A desk microphone's upright needs an outer column that joins its plug to a swivelling neck and looks good from all sides. Heights are from the base's top: the plug below has an M18 x 1 internal thread open at 28 mm, where its rim is 20.6 mm across, and the neck has a flange 16.7 mm across whose top is at 19.85 mm, then a 10.94 mm journal up to 57.3 mm with two O-rings at 45 and 50 mm, 11.4 mm across when free, that must be squeezed by about an eighth. The barrel above sweeps down to 57 mm, a 30 N sideways push can act 251 mm up, and 20,000 a year are wanted.

The column is a bearing, a retainer for the neck's flange and a visible surface at once, so it is turned from 6061-T6 aluminium bar and anodised dark grey, with the fits masked.

The bore is 11 mm, which gives the journal 0.06 mm of play and squeezes the 1.5 mm O-ring cords by 0.2 mm. It opens to 12.4 mm at the lower end, wider than the free O-rings, so they slide in without being cut.

The threaded spigot ends at 20 mm and leaves the flange 0.15 mm of end play. A relief 16.4 mm across lets the shoulder seat on the plug's rim. This is the weakest section: 30 N x 224 mm over 345 mm³ is about 20 MPa.

Outside, the stem is 22 mm across, narrows in a cone to 13 mm and ends at 56 mm, below the barrel's sweep.

CAD program (OpenSCAD, mm):

```openscad
// Stem.

$fn = 96;

SEAM_D = 20.6;
SEAM = 28;
STEM_THREAD = 18;
STEM_END = 20;
STEM_D = 22;
STEM_TIP_D = 13;
CONE_FOOT = 44.5;
CONE_TOP = 54;
STEM_TOP = 56;
JOURNAL = 11;
STEM_SPIGOT = [
    [STEM_THREAD - 1.6, STEM_END],
    [STEM_THREAD, STEM_END + 0.8],
    [STEM_THREAD, SEAM - 2],
    [STEM_THREAD - 1.6, SEAM - 2],
    [STEM_THREAD - 1.6, SEAM]
];
STEM_BODY = [
    [SEAM_D, SEAM],
    [STEM_D, SEAM + 0.7],
    [STEM_D, CONE_FOOT],
    [STEM_TIP_D, CONE_TOP],
    [STEM_TIP_D, STEM_TOP - 0.4],
    [STEM_TIP_D - 0.8, STEM_TOP]
];
STEM_INSIDE = [
    [JOURNAL, STEM_TOP],
    [JOURNAL, STEM_END + 2],
    [JOURNAL + 1.4, STEM_END]  // a lead-in for the O-rings
];

// The half section of a round piece, from [diameter, z] points.
module section(points) {
    polygon([for (p = points) [p[0] / 2, p[1]]]);
}

module stem() {
    rotate_extrude()
        section(concat(STEM_SPIGOT, STEM_BODY, STEM_INSIDE));
}

stem();
```
